A robot arm stands on a vehicle's deck by this piece, and its supply cable enters here. Heights are from the deck. Below are four M8 threads on a 132 mm circle, at 45° to the cable's side, and two 6 mm pins on a 120 mm circle, square to that side, 6 mm proud. The arm's first joint rests its rim at 88 mm; its spigot, 103.9 mm across, reaches 11.5 mm down and has eight radial M4 threads at 82 mm, to be covered by a rubber band 119 mm across that starts at 76 mm. The cable, 13 mm thick, comes through an M20 x 1.5 gland at 28 mm height, which a 24 mm socket tightens, and turns up into the joint. The stretched arm tilts the foot with up to 250 N m, and a brake stop twists it with 260. Damp, dripping air; 20 a year.

At 20 a year a round base is soonest turned from 6061 bar, with no pattern to make.

Its rim is 149 mm across, and above it the outside tapers to 118 mm. The inside is a 104 mm bore from the joint down to 12 mm, which leaves the cable room to turn upward. At the top a collar, 115 mm outside and 5.5 mm thick, takes the spigot, and eight countersunk holes sink the screw heads under the band.

The M8 heads sit in pockets cut down to 22 mm, so a key reaches them past the taper. Tilting by 250 N m is worst with the arm over a screw: across the 132 mm circle it puts 1.9 kN on the one opposite, small beside an M8's preload. Friction under the clamped foot carries the twist. The two 6.2 mm pin holes only set the angle.

For the gland I cut a flat 36 mm across in the taper, wide enough for the socket. The wall behind it is 14 mm thick and holds the whole thread.

The part in build123d (millimetres):

```python
"""Foot."""

import math
from types import SimpleNamespace
from typing import NamedTuple
from build123d import *

PITCH = {3: 0.5, 4: 0.7, 5: 0.8, 6: 1.0, 8: 1.25, 14: 2.0, 20: 1.5}
CLEARANCE = {3: 3.4, 4: 4.5, 5: 5.5, 6: 6.6, 8: 9.0}
SINK = 2.24  # ISO 10642: head diameter over thread diameter
SUNK = 0.3  # countersunk heads lie this far under the face
LEAD = 0.5  # lead-in chamfer
FIT = 0.04
BEARINGS = {6700: (10, 12.4, 15, 4), 6702: (15, 17.8, 21, 4), 6804: (20, 23.8, 32, 7), 6805: (25, 28.8, 37, 7), 32005: (25, 37, 47, 15)}
SHOULDER_HEIGHT = 156
RUN_GAP, FLANGE_RIM = 0.5, 2.5  # between a housing and its output flange; the rim that the next link stops on
BAND_STRETCH = 0.021
CAST_WALL = 4.5
LARGE = SimpleNamespace(
    name="Large", barrel=120, port_d=118, blend=5, end=-65, port=78, collar=115, collar_len=12, spigot=104, spigot_bore=90,
    rim=44, rim_slope=20, cap_top=75, cap_slope=7, cap_round=14, cap_bevel=0, cap_taper=0, screw=4, screws=8, radial_len=12,
    tube=90, tube_wall=2.5, socket=19, tube_end_tip=94, tube_pin=16,
    gear=110, spline=85, flex=64, race=88, inner_pcd=76, outer_pcd=102, spline_len=12, roller_len=19, flex_flange=3,  # size 25 strain wave unit
    gear_screws=12, flange_screws=16, land=90, output_seal=8, brake_screw=12, pilot=32, wave_free=2.6,
    plate=5, web=10, gear_screw=35, flange_screw=30, hub=46, seal=35, bearing=6805, shaft_bore=17, nose=20, nose_seal=28,
    centre_tube=16, centre_bore=12, tube_bearing=6702, spacer=28, spacer_piece="Long spacer", board="Servo board", board_d=104, notch=(36, 28),  # the notch: from x, width
    stator=94, air_gap=57, rotor_seat=40, stator_from=-19, rotor_from=-15, brake=71, pocket_from=30, window=28, lead_at=(40, 225), lead_hole=7, motor_lead=5, trunk=7,
    watts=650, holds=2.0, rated=140, peak=180)
SMALL = SimpleNamespace(
    name="Small", barrel=88, port_d=86, blend=3.5, end=-49, port=58, collar=83, collar_len=10, spigot=75, spigot_bore=63,
    rim=48, rim_slope=0, cap_top=92, cap_slope=0, cap_round=0, cap_bevel=8, cap_taper=4, screw=3, screws=6, radial_len=10,
    tube=80, tube_wall=2, socket=18, tube_end_tip=83, tube_pin=6,
    gear=80, spline=60, flex=44, race=64, inner_pcd=54, outer_pcd=74, spline_len=9, roller_len=15, flex_flange=2.5,  # size 17 strain wave unit
    gear_screws=12, flange_screws=12, land=65, output_seal=6, brake_screw=10, pilot=27, wave_free=2.0,
    plate=4, web=9, gear_screw=30, flange_screw=25, hub=38, seal=28, bearing=6804, shaft_bore=13, nose=16, nose_seal=24,
    centre_tube=12, centre_bore=7, tube_bearing=6700, spacer=38, spacer_piece="Wrist spacer", board="Wrist board", board_d=74, notch=(28, 22),
    stator=68, air_gap=42, rotor_seat=30, stator_from=-13, rotor_from=-8, brake=50, pocket_from=22, window=24, lead_at=(28.5, 14), lead_hole=5, motor_lead=3, trunk=5,
    watts=150, holds=0.7, rated=24, peak=45)
WALL_TO = 20
SEAL_WIDTH = 4
ENCODER_GAP = 1.3
SLEEVE_WALL = 1  # of the sleeve that the output's ring stands on
SHORT_SPACER = 10
BOARD_THICK = 1.6
LARGE.plugs = {"in": (-1, 40), "out": (-1, -40), "signals": (0, 26), "wrist": (26, -6), "motor": (-32, 21), "brake": (27, 12)}
SMALL.plugs = {"in": (-21.5, -15), "out": (-2.5, -26), "motor": (-15, 22), "brake": (23, -18)}
for size in (LARGE, SMALL):
    size.face = size.end - RUN_GAP  # circular spline on the output flange
    size.mouth = size.face - FLANGE_RIM  # where the next link begins
    size.roller = size.face + size.spline_len
    size.flex_z = size.roller + size.roller_len + 1
    size.plate_z = size.flex_z + size.flex_flange
    size.seat = size.plate_z + size.plate
    size.journal, size.ring, size.bearing_d, size.bearing_w = BEARINGS[size.bearing]
    size.front_bearing = size.seat - 2
    size.room = size.barrel - 2 * CAST_WALL
    size.bearing_seat = size.bearing_d + FIT
    size.board_z = WALL_TO + size.spacer
    size.board_top = size.board_z + BOARD_THICK
    size.cable_plate_z = size.board_top + SHORT_SPACER
    size.shaft_end = size.board_z - 3
    size.tube_seat, _, size.tube_bearing_d, size.tube_bearing_w = BEARINGS[size.tube_bearing]
    size.tube_bearing_z = size.shaft_end - size.tube_bearing_w - LEAD
    size.sleeve_z = size.tube_bearing_z + size.tube_bearing_w
    size.output_ring_z = size.board_top + ENCODER_GAP
    size.eye = size.tube_seat + 2 * SLEEVE_WALL + 1  # where the sleeve passes the motor's ring and the board
    size.nose_floor = size.face - SEAL_WIDTH - LEAD
    size.band_bore = round(size.collar * (1 - BAND_STRETCH), 1)
FOOT_D, FOOT_RIM, FOOT_PCD, FOOT_SEAT, FOOT_BORE = 149, 12, 132, 22, 96
FOOT_HEIGHT = SHOULDER_HEIGHT + LARGE.mouth
FOOT_GLAND, FOOT_DOWEL_PCD = (66, 0, 28), 120
GLAND = 20
GLAND_SEAT = 36


class Bore(NamedTuple):
    """A hole from "at" along "way". Tapped holes stand at the thread's diameter."""
    at: tuple
    way: tuple
    d: float
    depth: float
    tapped: bool = False
    blind: bool = False
    sink: float = 0
    reamed: bool = False
    fine: float = 0

    @property
    def pitch(self):
        return (self.fine or PITCH[self.d]) if self.tapped else 0

    @property
    def drilled(self):
        """Diameter and depth of the drill."""
        if not self.tapped:
            return self.d, self.depth
        return round(self.d - self.pitch + 0.01, 1), self.depth + 3 * self.pitch * self.blind


UP = (0, 0, 1)
DOWN = (0, 0, -1)
LEFT = (-1, 0, 0)


def tapped(at, way, size, depth, blind=False, fine=0):
    return Bore(at, way, size, depth, True, blind, fine=fine)


def clear(at, way, size, depth):
    return Bore(at, way, CLEARANCE[size], depth)


def sunk(at, way, size, depth):
    return Bore(at, way, CLEARANCE[size], depth, sink=round(SINK * size + 2 * SUNK, 1))


def polar(r, angle, z=0):
    return (r * math.cos(math.radians(angle)), r * math.sin(math.radians(angle)), z)


def circle_of(pcd, count, z=0, first=0):
    return [polar(pcd / 2, first + 360 * k / count, z) for k in range(count)]


def broken(points):
    """An outline whose corners (a, b, chamfer) are broken."""
    out = []
    for k, (a, b, *size) in enumerate(points):
        for near in (points[k - 1], points[(k + 1) % len(points)]) if size else ():
            share = size[0] / math.dist((a, b), near[:2])
            out.append((a + (near[0] - a) * share, b + (near[1] - b) * share))
        if not size:
            out.append((a, b))
    return out


def outline(points, plane=Plane.XY):
    """A face through points that run anticlockwise or clockwise; it looks along the plane's normal."""
    points = broken(points)
    if sum(a[0] * b[1] - b[0] * a[1] for a, b in zip(points, points[1:] + points[:1])) < 0:
        points = points[::-1]
    return Face(Wire.make_polygon([plane.from_local_coords(p) for p in points]))


def half_section(points):
    """A turned piece's section (radius, z)."""
    return outline(points, Plane.XZ)


def drills(holes):
    """What the drills, taps and countersinks take out."""
    tools = []
    for hole in holes:
        core, depth = hole.drilled
        mouth = [(hole.sink / 2 + 0.5, -0.5), (hole.d / 2, (hole.sink - hole.d) / 2)] if hole.sink else [(hole.d / 2, -0.5 * (not hole.blind))]
        step = [(core / 2, hole.depth), (core / 2, depth)] if hole.tapped and hole.blind else []
        tip = depth + 0.3 * core * hole.blind
        section = half_section([(0, mouth[0][1]), *mouth, (hole.d / 2, hole.depth), *step, (0, tip)])
        tools.append(Solid.revolve(section, 360, Axis.Z).moved(Location(Plane(hole.at, z_dir=hole.way))))
    return tools


def drill(holes):
    add(drills(holes), mode=Mode.SUBTRACT)


def seam_spots(j, mouth=Location(), d=None):
    """Where the radial screws of a seam enter a diameter, and their way."""
    turns = [360 * (k + 0.5) / j.screws for k in range(j.screws)]
    plane = Plane(mouth)
    return [(tuple(plane.from_local_coords(polar((d or j.collar) / 2, a, -j.collar_len / 2))), tuple(plane.from_local_coords(polar(-1, a)) - plane.origin)) for a in turns]


def collar_holes(j, mouth):
    return [sunk(at, way, j.screw, (j.collar - j.spigot) / 2 + 1) for at, way in seam_spots(j, mouth)]


def foot_section():
    j, top = LARGE, FOOT_HEIGHT
    return [(FOOT_BORE / 2, 0, LEAD), (FOOT_D / 2, 0, 1), (FOOT_D / 2, FOOT_RIM), (j.barrel / 2 - 1, top - j.collar_len - 4), (j.barrel / 2 - 1, top - j.collar_len), (j.collar / 2, top - j.collar_len),
            (j.collar / 2, top), (j.spigot / 2, top, LEAD), (j.spigot / 2, FOOT_RIM), (FOOT_BORE / 2, FOOT_RIM)]


def foot_spots(z):
    return circle_of(FOOT_PCD, 4, z, 45)


def foot_dowels(z):
    return circle_of(FOOT_DOWEL_PCD, 2, z, 90)


def foot_gland():
    """The seat of the cable gland; z points out."""
    return Pos(*FOOT_GLAND) * Rot(0, 90, 0)


def foot_gland_hole():
    return tapped(FOOT_GLAND, LEFT, GLAND, 18)


def foot_holes():
    return [clear(at, DOWN, 8, FOOT_SEAT + 0.5) for at in foot_spots(FOOT_SEAT)] + collar_holes(LARGE, Pos(0, 0, FOOT_HEIGHT)) + [Bore(at, UP, 6.2, 8, blind=True) for at in foot_dowels(0)]


with BuildPart() as foot:
    revolve(half_section(foot_section()), Axis.Z)
    with BuildSketch(Plane.XY.offset(FOOT_SEAT)):
        with Locations(*foot_spots(0)):
            Circle(7)
    extrude(amount=FOOT_HEIGHT, mode=Mode.SUBTRACT)
    with BuildSketch(Plane(foot_gland())):
        Circle(GLAND_SEAT / 2)
    extrude(amount=10, mode=Mode.SUBTRACT)
    drill([*foot_holes(), foot_gland_hole()])

result = foot.part
```
